- Each of the two lamps of an underwater drone has a flat glass in front. This part holds the glass in and lets the light out.
- Datum: the lamp cap's front face. Depths count inward.
- Cap nose: 27.6 mm across outside, with an M25 x 0.75 internal thread to 3.7 mm depth and a 25.2 mm relief to 5 mm, where the O-ring's gland begins.
- Glass: 20 mm across, front face 3.1 mm deep, on a shoulder behind.
- The reflector behind the glass opens to 17.2 mm.
- Nothing may stand out of the cap, which lies in the drone's bow.
- 10 bar of water presses the glass inward. Air inside can push it out with 9 N.
- Must come out again for a new glass. 4,000 a year, for fresh and sea water.

With nothing allowed in front of the cap, the whole part has to live inside the M25 thread. It is a ring 4.9 mm long, flush with the cap's face, turned from 6061-T6 and clear-anodised against sea water.

A lip of 18.4 mm bore reaches 0.8 mm over the edge of the glass and bears on it. That is plenty for 9 N, as depth pushes the other way. The bore is wider than the reflector's mouth, and in front it flares at about 42 degrees to 22.6 mm, so the ring cuts little from the beam.

Behind the lip, a thin skirt surrounds the glass with 0.1 mm of play and ends 0.1 mm before the gland, which keeps the O-ring in place.

A flush ring offers no grip, so four notches of 1.6 mm are milled into the flare for a pin spanner. They stop 0.9 mm short of the glass.

The part in FreeCAD (millimetres):

```python
"""Bezel. The lamp cap's front face lies at z = 21, and z runs inward."""

import math

import FreeCAD as App
import Part
from FreeCAD import Vector

LAMP_X = 21
BEZEL_THREAD = 25
GLASS_D, GLASS_X, GLASS_FLOOR = 20, (24.1, 29.1), 26
NOTCH_D, NOTCH_R, NOTCH_X = 1.6, 10.4, 23.2  # for the pin spanner
BEZEL_MOUTH = [(11.3, LAMP_X), (9.2, GLASS_X[0] - 0.8), (9.2, GLASS_X[0])]
BEZEL_SKIRT = [(11.1, GLASS_FLOOR - 0.1), (11.1, GLASS_FLOOR - 1.3), (BEZEL_THREAD / 2 - 0.4, GLASS_FLOOR - 1.3), (BEZEL_THREAD / 2, GLASS_FLOOR - 1.7)]

profile = [*BEZEL_MOUTH, (GLASS_D / 2 + 0.1, GLASS_X[0]), (GLASS_D / 2 + 0.1, BEZEL_SKIRT[0][1]), *BEZEL_SKIRT, (BEZEL_THREAD / 2, LAMP_X)]
points = [Vector(r, 0, z) for r, z in profile]
body = Part.Face(Part.makePolygon(points + points[:1])).revolve(Vector(0, 0, 0), Vector(0, 0, 1), 360)

notches = []
for angle in (45, 135, 225, 315):
    a = math.radians(angle)
    base = Vector(NOTCH_R * math.cos(a), NOTCH_R * math.sin(a), LAMP_X)
    notches.append(Part.makeCylinder(NOTCH_D / 2, NOTCH_X - LAMP_X, base))
body = body.cut(notches)

result = body
Part.show(result)
```
